The owner of a robotic lawn mower sets its working hours at a small panel under a lid. This part is the panel's housing; it holds the display and the keys. Sizes from the panel's middle, on the flat floor it stands on, x forward.

- Floor: screws of 2.9 mm come up at (±47, ±53). A kerb, 105.8 x 117.8 mm outside and 6 high, must stand inside the housing.
- Display at x 30: board 36 x 80, holes 31 x 75 apart, glass 7.6 mm above the board, visible area 16 x 64.5. A clear film 0.5 thick covers it.
- Key board at x -22: 52 x 88, 1.6 thick, two rows of three holes, 42 and 39 apart. Its sockets need 6.5 mm below it.
- On it lies a soft mat, 36 x 62, with a rim 4.5 high to be squeezed by 0.5. Six keys, 10 x 13, stand 8 high, 18 and 20 apart.
- The lid's ribs pass at height 18.
- Splashes, sun when open; 10,000 a year.

Everything hangs from the top plate, so one moulding sets the display, keys and film to each other. I make it an open box in ASA, 112 x 124 mm at the foot, 15.5 high, with 2.5 mm walls. That leaves 2.5 mm under the lid's ribs and puts the walls just outside the kerb, so splashes run off on the floor.

Ten slim bosses under the plate carry the two boards. The display's end 7.6 mm below the plate, so its glass touches it. The key board's end 4 mm below, which squeezes the mat's rim by 0.5 and seals the key holes. The board's underside then stands 7.4 mm over the floor. Four thicker bosses at the corners take the screws from below, so none shows.

The key holes leave 0.35 mm round each key. The display's window has a recess 0.5 deep, in which the film lies flush. All openings face straight up, so the mould needs no slides.

The part in build123d (millimetres):

```python
"""Console. The origin is the mower's, on the ground under the axle: the panel's middle, on its floor, lies at (-14, 0, 197.5)."""

import math
from build123d import *

DRAFT = 0.6
PILOT = {2.2: 1.7, 2.9: 2.3, 4.2: 3.3}  # holes for thread-forming screws
DISH_Z = 197.5
CONSOLE_X, CONSOLE_L, CONSOLE_W, CONSOLE_TOP, CONSOLE_WALL = -14, 112, 124, 213, 2.5
CONSOLE_SCREWS = [(CONSOLE_X + dx, y) for dx in (-47, 47) for y in (-53, 53)]
LCD_X = 16
LCD_HOLES = (75, 31)
LCD_FRONT = 7.6
LCD_VIEW = (64.5, 16)
LCD_Z = CONSOLE_TOP - CONSOLE_WALL - LCD_FRONT
WINDOW_T = 0.5
KEYS_X, KEY_PITCH, KEY_SIZE, KEY_BOARD_Z = -36, (18, 20), (10, 13), 204.9
KEY_BOARD_HOLES = (42, 39)
BOARD_T = 1.6


def lean(height, angle=DRAFT):
    return abs(height) * math.tan(math.radians(angle))


def between(*levels, ruled=True):
    """A solid through outlines, each given as (face, z)."""
    return Solid.make_loft([face.outer_wire().moved(Pos(0, 0, z)) for face, z in levels], ruled)


def post(x, y, root, end, d, angle=DRAFT):
    """A boss or a core pin: d across at its end, wider at its root."""
    return Solid.make_cone(d / 2 + lean(end - root, angle), d / 2, abs(end - root), Plane((x, y, root), z_dir=(0, 0, end - root)))


def pilot(x, y, mouth, end, screw):
    """The cored hole for a thread-forming screw."""
    r = PILOT[screw] / 2 + 0.05
    return Solid.make_cone(r, r - lean(end - mouth, 0.5), abs(end - mouth), Plane((x, y, mouth), z_dir=(0, 0, end - mouth)))


def oblong(x, y, length, width, r=0.0, turn=0.0):
    with BuildSketch() as sketch:
        with Locations((x, y)):
            RectangleRounded(length, width, r, rotation=turn) if r else Rectangle(length, width, rotation=turn)
    return sketch.face()


def pad(x, y, root, end, length, width, r=0.0, turn=0.0, angle=DRAFT):
    """A block or a pocket: length by width at its end, wider at its root."""
    more = lean(end - root, angle)
    return between((oblong(x, y, length + 2 * more, width + 2 * more, r and r + more, turn), root), (oblong(x, y, length, width, r, turn), end))


def grid(x, steps, counts=(2, 2)):
    return [(x + (i - (counts[0] - 1) / 2) * steps[0], (j - (counts[1] - 1) / 2) * steps[1]) for i in range(counts[0]) for j in range(counts[1])]


def key_board_holes(x=0.0):
    return grid(x, KEY_BOARD_HOLES, (2, 3))


w, under = CONSOLE_WALL, CONSOLE_TOP - CONSOLE_WALL
with BuildPart() as console:
    add(pad(CONSOLE_X, 0, DISH_Z, CONSOLE_TOP, CONSOLE_L - 1, CONSOLE_W - 1, 6, angle=2))
    fillet(console.edges().group_by(Axis.Z)[-1], 2.5)
    add(pad(CONSOLE_X, 0, DISH_Z - 1, under, CONSOLE_L - 0.8 - 2 * w, CONSOLE_W - 0.8 - 2 * w, 3.6, angle=2), mode=Mode.SUBTRACT)
    for holes, end, d, screw in ((CONSOLE_SCREWS, DISH_Z, 6, 2.9), (grid(LCD_X, LCD_HOLES[::-1]), LCD_Z, 4.6, 2.2), (key_board_holes(KEYS_X), KEY_BOARD_Z + BOARD_T, 4.6, 2.2)):
        add([post(x, y, under + 1, end, d) for x, y in holes])
        add([pilot(x, y, end, under + 1.5, screw) for x, y in holes], mode=Mode.SUBTRACT)
    add(pad(LCD_X, 0, CONSOLE_TOP + 1, under, LCD_VIEW[1], LCD_VIEW[0], 1), mode=Mode.SUBTRACT)
    add(pad(LCD_X, 0, CONSOLE_TOP + 1, CONSOLE_TOP - WINDOW_T, LCD_VIEW[1] + 8.4, LCD_VIEW[0] + 8.4, 3.2), mode=Mode.SUBTRACT)
    add([pad(x, y, CONSOLE_TOP + 1, under, KEY_SIZE[0] + 0.7, KEY_SIZE[1] + 0.7, 2.8) for x, y in grid(KEYS_X, KEY_PITCH, (2, 3))], mode=Mode.SUBTRACT)

result = console.part
```
